The generator's control panel needs a label with a dial scale. Take the potentiometer's axis as datum, x to the right and y up the panel.

It is glued into a pocket 121 × 91 and 3 deep, with 3 mm corners, centred on the datum. An M10 bush comes through the middle, with an 18 mm washer clamped on top. Over it a knob of Ø25.4 turns through 300°, evenly about the upright.

At x ±44 are two snap-in rocker switches. Each pushes a 12.7 wide body and snap arms 20.5 apart (along y) through the label, and hides the edge under a 15 × 21 flange. The panel under the label is 2.5 thick, while the rockers hold in 3.0.

People wipe it with ethanol for years, and the scale must stay legible. We make 1,500 a year.

The rockers settle the thickness: 3.0 less the panel's 2.5 leaves 0.5 mm. PET sheet comes in that gauge and stands ethanol. A laser cuts the outline and marks the scale in one set-up, with no die to pay for.

The label measures 120.2 × 90.2, which leaves 0.4 all round in the pocket. The middle hole is 10.2, which clears the 10 mm bush by 0.1 all round.

The rocker openings are 13.2 × 20.7. That is tight on purpose: the snap arms pass with 0.1 at each end, and the flange still covers the edge by 0.15. The pocket can't place the label that well: 0.4 off centre, it would bare 0.25 of an opening's edge and block the bush. So glue it on over two stepped plugs, each a close fit in the panel's rocker cut-out and in the label's opening above it.

The scale has 21 ticks, one every 15°, alternately 6 and 3 long. They begin at radius 13.5, 0.8 outside the knob, so seen straight on it hides none of them. They are cut 0.3 deep and 0.4 wide; a printed scale could wear off under the cloth.

CAD program (CadQuery, mm):

```python
"""Overlay."""

import cadquery as cq

WINDOW_W = 121
WINDOW_L = 91
WINDOW_R = 3
OVERLAY_T, OVERLAY_PLAY = 0.5, 0.4
TICKS, TICK_R, TICK_LONG, TICK_SHORT, TICK_W, TICK_DEEP, SWEEP = 21, 13.5, 6, 3, 0.4, 0.3, 300
ROCKER_U = 44
ROCKER_W = 12.9
ROCKER_L = 19.8
OVERLAY_CUT = (ROCKER_W + 0.3, ROCKER_L + 0.9)  # clears the rockers' snap arms
POT_HOLE = 10.2
DIAL = [(90 + SWEEP / 2 - k * SWEEP / (TICKS - 1), TICK_SHORT if k % 2 else TICK_LONG) for k in range(TICKS)]  # angle, length

result = (
    cq.Workplane("XY")
    .rect(WINDOW_W - 2 * OVERLAY_PLAY, WINDOW_L - 2 * OVERLAY_PLAY)
    .extrude(OVERLAY_T)
    .edges("|Z")
    .fillet(WINDOW_R)
    .faces(">Z")
    .workplane(origin=(0, 0, OVERLAY_T))
    .hole(POT_HOLE)
    .pushPoints([(-ROCKER_U, 0), (ROCKER_U, 0)])
    .rect(*OVERLAY_CUT)
    .cutThruAll()
)

for angle, length in DIAL:
    tick = (
        cq.Workplane("XY", origin=(TICK_R, 0, OVERLAY_T - TICK_DEEP))
        .box(length, TICK_W, TICK_DEEP, centered=(False, True, False))
        .rotate((0, 0, 0), (0, 0, 1), angle)
    )
    result = result.cut(tick)
```
